Right wall of a rover's electronics box. Positions are (y, z) in mm: y forward from the box's rear face, z up from its underside.

- Floor and roof are 1.5 mm sheet, welded to this wall at z 1.5 and 256.5. Both have 22 mm lips at front and rear.
- The rear panel bears at y 1.5, the front seal at y 168.5. Their M4 screws lie 13 mm in from the wall's outer face, at z 36 and 222 behind and z 36, 129 and 222 in front.
- Fan, 92 mm: (59, 204), opening 88, four M4 on an 82.5 square.
- M20 fittings: (139, 228), (139, 190), (139, 152).
- Buttons, 16 mm: (139, 107), (139, 79), (139, 51).
- Breaker: (57, 100), opening 44, M4 screws 31 mm fore and aft.

Dusty and sunny; hands touch it. One a year.

I make the wall as a shallow channel of 1.5 mm 5052, which bends without cracking and welds to the floor and roof. The laser cuts every opening in the flat sheet. The holes nearest a bend are the panel screws', with about 7 mm of flat between, so bending won't pull them oval.

The two flanges are 22 mm wide, to match the lips of floor and roof, and give the panels one level frame to bear on. They stop 0.3 mm short of those lips, while the wall itself runs the full 255 mm between floor and roof for welding. Beside the lips, a wall that ended at its bend lines would stop 2 mm short of their inner faces and leave a slot of about 2 by 20 mm in each of its four corners, open to dust. A tab in each corner therefore runs to within 0.3 mm of the lip, rounded to clear the bend of floor or roof. A 0.3 mm slit parts it from the flange, so that it stays flat when the flange is bent. The weld along floor and roof carries on along each lip and over the slit, and closes both gaps.

Sheet this thin holds only two turns of an M4 thread. The five panel screws and the two breaker screws therefore get 5.4 mm holes for pressed-in nuts. The M20 and 16 mm fittings have 0.2 mm of clearance. The cut edges are broken for the hands, and powder coat goes on after welding, with the nuts and the M20 and 16 mm holes plugged: at 0.06 to 0.1 mm a face, it would narrow a hole by 0.12 to 0.2 mm.

The model, in FreeCAD:

```python
"""Right end. Y and Z are the brief's; X runs to the right from the middle of the box, so the wall's outer face is at x = 275."""

import FreeCAD as App
import Part
from FreeCAD import Vector

FRAME_W = 550
CLEAR = {3: 3.4, 4: 4.5, 5: 5.5, 6: 6.6, 8: 9}  # clearance holes
BOX_W, BOX_D, BOX_H = FRAME_W, 172, 258
SHEET, BEND_R, FLANGE, CORNER_GAP = 1.5, 2, 22, 0.3
SPACER = (8, 4.2, 2)
SHELL_Y = (SHEET, BOX_D - SHEET - SPACER[2])
SCREW_IN, SCREW_ALONG = 13, 36  # panel screws: from the edge, and from the corner
PANEL_ROWS, COVER_ROWS = (3, 2), (5, 3)  # screws along a long and a short edge
CLINCH = {3: (4.2, 6.3, 1.5), 4: (5.4, 7.9, 2)}  # self-clinching nuts: hole, body, height
FAN_AT = (59, 204)
FAN_PITCH = 82.5
FAN_BORE = 88
GLAND_AT, CHARGE_AT, GLAND_HOLE = [(139, 228), (139, 190)], (139, 152), 20.2  # M20 x 1.5
BUTTON_AT, BUTTON_HOLE = [(139, 107 - 28 * k) for k in range(3)], 16.2
BREAKER_AT = (57, 100)
BREAKER_HOLE = 44
BREAKER_SCREW = 31


def drill(at, z, d, depth):
    """A cutter for a hole that goes down from at, against z."""
    return Part.makeCylinder(d / 2, depth, at, z * -1)


def square(pitch):
    return [(a * pitch / 2, b * pitch / 2) for a in (-1, 1) for b in (-1, 1)]


def moved(points, by):
    return [(a + by[0], b + by[1]) for a, b in points]


def bent_block(x, low, high, lip, bottom, height, radius):
    """A block from low to high in Y, its upright edges at x rounded."""
    block = Part.makeBox(lip, high - low, height, Vector(x - lip, low, bottom))
    edges = [e for e in block.Edges if e.BoundBox.ZLength > 1 and abs(e.CenterOfMass.x - x) < 0.01]
    return block.makeFillet(radius, edges)


def channel(x, low, high, lip, bottom, height):
    """A bent U from low to high in Y, its web's outside at x and its lips toward -X."""
    outer = bent_block(x, low, high, lip, bottom, height, BEND_R + SHEET)
    inner = bent_block(x - SHEET, low + SHEET, high - SHEET, lip - SHEET, bottom, height, BEND_R)
    return outer.cut(inner)


def edge_screws(across, up):
    """(x, z) of the screws round a panel, evenly spaced along each edge."""
    spots = [((BOX_W - 2 * SCREW_ALONG) * (k / (across - 1) - 0.5), z) for k in range(across) for z in (SCREW_IN, BOX_H - SCREW_IN)]
    return spots + [(s * (BOX_W / 2 - SCREW_IN), SCREW_ALONG + (BOX_H - 2 * SCREW_ALONG) * k / (up - 1)) for s in (-1, 1) for k in range(up)]


PANEL_SCREWS, COVER_SCREWS = edge_screws(*PANEL_ROWS), edge_screws(*COVER_ROWS)


def panel_nuts(keep):
    """Places on the inner faces of both flanges, each with its direction into the box, of the panel screws that keep() picks."""
    faces = ((SHELL_Y[0] + SHEET, 1, PANEL_SCREWS), (SHELL_Y[1] - SHEET, -1, COVER_SCREWS))
    return [(Vector(x, y, z), Vector(0, way, 0)) for y, way, screws in faces for x, z in screws if keep(x, z)]


END_NUTS = panel_nuts(lambda x, z: x > BOX_W / 2 - FLANGE)
BREAKER_SCREWS = moved([(s * BREAKER_SCREW, 0) for s in (-1, 1)], BREAKER_AT)
holes = [([FAN_AT], FAN_BORE), (moved(square(FAN_PITCH), FAN_AT), CLEAR[4]), ([*GLAND_AT, CHARGE_AT], GLAND_HOLE), (BUTTON_AT, BUTTON_HOLE), ([BREAKER_AT], BREAKER_HOLE), (BREAKER_SCREWS, CLINCH[4][0])]

x, bend = BOX_W / 2, BEND_R + SHEET
lip_end = FLANGE + CORNER_GAP
end = channel(x, *SHELL_Y, FLANGE, lip_end, BOX_H - 2 * lip_end)

# tabs fill the corners beside the lips of floor and roof
inset = SHEET + CORNER_GAP
low, high = SHELL_Y[0] + inset, SHELL_Y[1] - inset
plate = Part.makeBox(SHEET, high - low, BOX_H - 2 * SHEET, Vector(x - SHEET, low, SHEET))
plate = plate.makeFillet(BEND_R - CORNER_GAP, [e for e in plate.Edges if abs(e.Length - SHEET) < 0.01])

# a slit parts them from the flanges
for y in (SHELL_Y[0], SHELL_Y[1] - bend):
    plate = plate.cut(Part.makeBox(3 * SHEET, bend, BOX_H - 2 * FLANGE, Vector(x - 2 * SHEET, y, FLANGE)))
end = end.fuse(plate).removeSplitter()

cutters = [drill(at, z, CLINCH[4][0], SHEET) for at, z in END_NUTS]
for spots, d in holes:
    cutters += [drill(Vector(x, y, z), Vector(1, 0, 0), d, SHEET) for y, z in spots]
end = end.cut(cutters).removeSplitter()

result = end
Part.show(result)
```
